- The thumb piece that releases the tilt latch of a rotary evaporator. It sits on top of the column and is pushed to the right.
- Datum: the column's centre plane for x, the cap's top face for height.
- Latch tang: steel, 3.04 thick, from x 12 to 58, standing 7.3 mm out of the cap. It has a 3 mm hole at x 22, height 3.3, for a spring pin that is put in and pulled out from the rear.
- Travel: 5 mm, against a spring; the thumb needs up to 18 N.
- The cap's slot, x 11 to 64 and 5 mm wide, should stay covered at both ends of the travel.
- It mustn't rub on the cap.
- Wiped with ethanol; gloved hands.
- 3,000 pieces a year.

The thumb needs a steep face to push on, and the slot needs a lid. One moulding gives both. PP stands ethanol, and the colour goes right through.

The bar is 60 mm long, from x 5 to 65. Pushed by 5 mm it covers 10 to 70, so the slot from 11 to 64 never shows. It is 8 mm wide over a 5 mm slot, and rides 0.3 mm above the cap from its left end to the pin.

A ridge rises from 9.5 to 21 mm. Its left face is nearly upright and takes the thumb; the right side slopes away.

From below, a pocket 3.5 mm wide and 7.2 mm deep fits over the tang. The thumb tips the slider to the right about its pin; the tang reaches 36 mm beyond the pin and stops that after 0.2 mm. The pocket is longer than the tang, and the ridge is hollow too, so that most walls are 2.3 to 3 mm and cool evenly. Draft is about 1 degree.

The bar's right end, 43 mm beyond the pin, drops 0.24 mm as the slider tips. The latch tips too: it has 0.3 mm of play on its two guide screws, 74 mm apart, and that lowers the same end by up to 0.28 mm. Together that is 0.52 mm, so a bar with a level underside, 0.3 mm above the cap, would rub when it is pushed. The underside therefore slopes up from the pin, to 0.5 mm at the right end; 0.28 mm then stays free there.

The pin's hole goes through the rear wall only, and the front stays plain.

The model, in build123d:

```python
"""Slider. Height 0 is its underside left of the pin, 0.3 above the cap's top face; +y is the rear."""

from math import radians, tan
from build123d import *

CUT, KEEP = Mode.SUBTRACT, Mode.INTERSECT
SLIDER_PIN = (22, 3)


def outline(points):
    """A face through (x, y); (x, y, R) rounds that corner; (x, y, xm, ym) is reached by an arc through (xm, ym)."""
    edges = [Edge.make_three_point_arc(a[:2], b[2:4], b[:2]) if len(b) > 3 else Edge.make_line(a[:2], b[:2]) for a, b in zip(points, points[1:] + points[:1])]
    face = Face(Wire(edges))
    for p in points:
        if len(p) % 2:
            face = face.fillet_2d(p[-1], [face.vertices().sort_by_distance((*p[:2], 0))[0]])
    return face if face.normal_at().Z > 0 else -face


def oblong(x0, x1, y0, y1, *radius):
    return [(x0, y0, *radius), (x1, y0, *radius), (x1, y1, *radius), (x0, y1, *radius)]


def inset(points, by):
    return Face(outline(points).outer_wire().offset_2d(-by, Kind.INTERSECTION)) if by else outline(points)


def prism(points, z0, z1, draft=0, mode=Mode.ADD, plane=Plane.XY, less=0):
    """An extrusion that narrows from z0 to z1 by its draft."""
    face, way = plane.offset(z0) * inset(points, less), plane.z_dir * (z1 - z0)
    face = face if face.normal_at().dot(way) > 0 else -face
    add(Solid.extrude_taper(face, way, draft) if draft else Solid.extrude(face, way), mode=mode)


def revolved(profile, mode=Mode.ADD):
    add(Solid.revolve(Plane.XZ * outline(profile), 360, Axis.Z), mode=mode)


def turned(side, mode=Mode.ADD):
    """All that lies between a side profile (r, z) and the axis."""
    revolved([(0, side[0][1]), *side] + [(0, side[-1][1])] * (side[-1][0] > 0), mode)


def post(d, z0, z1, draft=0, mode=Mode.ADD, at=((0, 0),)):
    with Locations(*at):
        turned([(d / 2, z0), (d / 2 - abs(z1 - z0) * tan(radians(draft)), z1)], mode)


def holes(d, z0, z1, at=((0, 0),)):
    post(d, z0, z1, 0, CUT, at)


moulded = False

with BuildPart() as core:
    prism([(32.5, 0), (49, 0), (48, 9), (38, 18), (33, 18)], -2, 2, plane=Plane.XZ)
    prism(oblong(0, 70, -1.6, 1.6), 0, 22, 0.9, KEEP)
with BuildPart() as slider:
    prism([(5, 0), (SLIDER_PIN[0], 0), (65, 0.5), (64.6, 9.5, 2), (50, 11, 15), (39, 21, 5), (30, 21, 3), (29.6, 9.5, 1.5), (5.4, 9.5, 2)], -5, 5, plane=Plane.XZ)  # the underside rises toward the end that the thumb tips down
    prism(oblong(0, 70, -4, 4), 0, 22, 1, KEEP)
    prism(oblong(7.5, 62.5, -1.75, 1.75), 0, 7.2, 0.8, CUT)  # takes the latch's tang
    add(core.part, mode=CUT)
    if not moulded:
        holes(3, -5, 0, [Pos(SLIDER_PIN[0], 0, SLIDER_PIN[1]) * Rot(90, 0, 0)])

result = slider.part
```
